- Carries the idler axle of a band saw and moves along the bow to tension the band.
- Datum: idler axis and band's middle; "ahead" is toward the tension screw, depths run down from the band.
- Bow: slot 52 mm wide, widening to 63 below ledges at depth 40. Gibs at depth 46.1 reach in to 25 mm from the centre line. Free length, travel included: 65 mm behind to 60 ahead, with corners of 5 mm radius. The wheel's hub ends at depth 15.
- Axle foot: 29.9 mm wide, 29 behind to 13 ahead, underside at depth 36. It rocks on an 8 × 50 mm cross pin, 3 ahead at depth 28. An M8 tracking screw acts 24 behind; two M6 bolts, 9 behind and 8 either side, lock it.
- Tension screw: M12, depth 32, tip 20 ahead.
- Travel 4 mm tighter, 22 slacker.
- Band pull: 7 kN backward at the datum.
- 1,500 a year.

Band pull acts 32 mm above the tension screw, so it tips the slide as well as drawing it back. The block is 88 mm long to hold that couple: 7 kN × 32 mm / 88 mm is at least 2.5 kN at each end. Wings 6 mm thick take it, between the bow's ledges and the gibs with 0.1 mm of play. The 51.9 mm body guides it sideways.

It is milled from mild steel, since every working face is flat or a bore.

A pocket 17 mm deep takes the axle's foot and leaves 1 mm under it for rocking. The pull leans the foot on the tracking screw with 7.3 kN (7 × 28/27), so the floor stays 9 mm thick to give that M8 its thread. Band pull and screw force add up to about 10 kN on the cross pin. It sits 10 mm deep in each side wall, which makes 63 MPa (10,100 / (2 × 10 × 8)).

The M12 thread is 35 mm long. Even 4 mm tighter, the screw's tip stays inside it, clear of the foot.

The part in FreeCAD (millimetres):

```python
"""Tension slide."""

import FreeCAD as App
import Part
from FreeCAD import Vector

X, Y, Z = Vector(1, 0, 0), Vector(0, 1, 0), Vector(0, 0, 1)
SIDES = (-1, 1)


def about(size, middle=0):
    return middle - size / 2, middle + size / 2


CLEAR = {3: 3.4, 4: 4.5, 5: 5.5, 6: 6.6, 8: 9, 10: 11, 12: 12.5, 16: 16.5}
PLAY = 0.05
TIGHT = 0.012
SLIDE_X, SLIDE_W, SLIDE_WINGS, SLIDE_Z, WING_Z = (-38, 50), 52, 62, (-46, -20), -40
TENSION_Z = -32
AXLE_BOLTS = [(-9, b * 8) for b in SIDES]
TRACKING_X = -24
AXLE_FOOT_D = 58
AXLE_FOOT_W = 30
AXLE_BED = -37
FULCRUM = Vector(3, 0, -28)
FULCRUM_D = 8
TENSION_THREAD_L = 35


def block(x, y, z):
    return Part.makeBox(x[1] - x[0], y[1] - y[0], z[1] - z[0], Vector(x[0], y[0], z[0]))


def holes(diameter, places, way, depth):
    return [Part.makeCylinder(diameter / 2, depth, place, way) for place in places]


def axle_pocket():
    pocket = block((-AXLE_FOOT_D / 2 - 3, SLIDE_X[1] - TENSION_THREAD_L), about(AXLE_FOOT_W), (AXLE_BED, SLIDE_Z[1]))
    return pocket.makeFillet(7, [e for e in pocket.Edges if e.BoundBox.ZLength > 1])


back, top = SLIDE_Z
slide = block(SLIDE_X, about(SLIDE_W - 2 * PLAY), SLIDE_Z)
slide = slide.fuse(block(SLIDE_X, about(SLIDE_WINGS), (back, WING_Z))).removeSplitter()

cuts = [axle_pocket()]
cuts += holes(12, [Vector(SLIDE_X[1], 0, TENSION_Z)], -X, TENSION_THREAD_L)
cuts += holes(CLEAR[6], [Vector(x, y, back) for x, y in AXLE_BOLTS], Z, AXLE_BED - back)
cuts += holes(8, [Vector(TRACKING_X, 0, back)], Z, AXLE_BED - back)
cuts += holes(FULCRUM_D - TIGHT, [FULCRUM - Y * (SLIDE_W / 2)], Y, SLIDE_W)
for tool in cuts:
    slide = slide.cut(tool)

result = slide.removeSplitter()
Part.show(result)
```
